This stopper closes the lower end of a vacuum pump's oil fitting. It is removed by hand to drain the oil.

- Fitting's end: 8 mm bore, round it a recess 13 mm wide and 1.5 mm deep holding a 9 × 2 mm O-ring, then a flat metal face out to 15 mm.
- A separate screw cap holds the stopper up. The cap is 12 mm high, with an M16 × 1 thread (15 mm core), a 2 mm end wall and a 10.2 mm hole through that wall. The fitting's thread is 6 mm long, and all of it should be engaged.
- The O-ring's squeeze must not depend on how hard the cap is tightened.
- Once the cap is off, fingers must be able to pull the stopper out, even if the seal sticks.
- Hot oil and vacuum on the inner side.
- Quantity: 300 a year.

Metal has to meet metal before the rubber is overloaded. A 14.5 mm flange therefore spans the recess and stops on the fitting's end face; the 2 mm cord is squeezed to 1.5 mm, however tight the cap. The flange also passes the cap's 15 mm thread core.

It is 4 mm thick. Of the cap's 12 mm, 2 mm is end wall and 4 mm flange, which leaves exactly the 6 mm of thread that the fitting offers.

A pilot of 7.8 mm, 4 mm long, enters the bore and centres the flange over the O-ring. On the other side a 10 mm stem passes through the cap and stands 5 mm proud, with a thinner 6 mm tip beyond it. With the cap off, that is what the fingers pull.

The part is turned from stainless 304: the stem first, then, held by it, the seal face and pilot together, so that they run true.

The model, in CadQuery:

```python
"""Drain plug. Its flange squeezes the O-ring and stops on the fitting's end.

Drawn upside down: the seal face is at z = 0 and the stem, which hangs down in use, points up.
"""

import cadquery as cq

SLIP = 0.1
EDGE = 0.5
FILL_BORE_R = 4
STEM_R = 5
STEM_H = 11
TIP_R = 3
DRAIN_TIP = 14
FLANGE_R = 7.25
FLANGE_T = 4
PILOT_L = 4

result = (
    cq.Workplane("XY")
    .circle(FLANGE_R)
    .extrude(FLANGE_T)
    .faces(">Z")
    .workplane()
    .circle(STEM_R)
    .extrude(STEM_H - FLANGE_T)
    .faces(">Z")
    .edges()
    .chamfer(EDGE)
    .faces(">Z")
    .workplane()
    .circle(TIP_R)
    .extrude(DRAIN_TIP - STEM_H)
    .faces(">Z")
    .edges()
    .chamfer(EDGE)
    .faces("<Z")
    .workplane()
    .circle(FILL_BORE_R - SLIP)
    .extrude(PILOT_L)
)
```
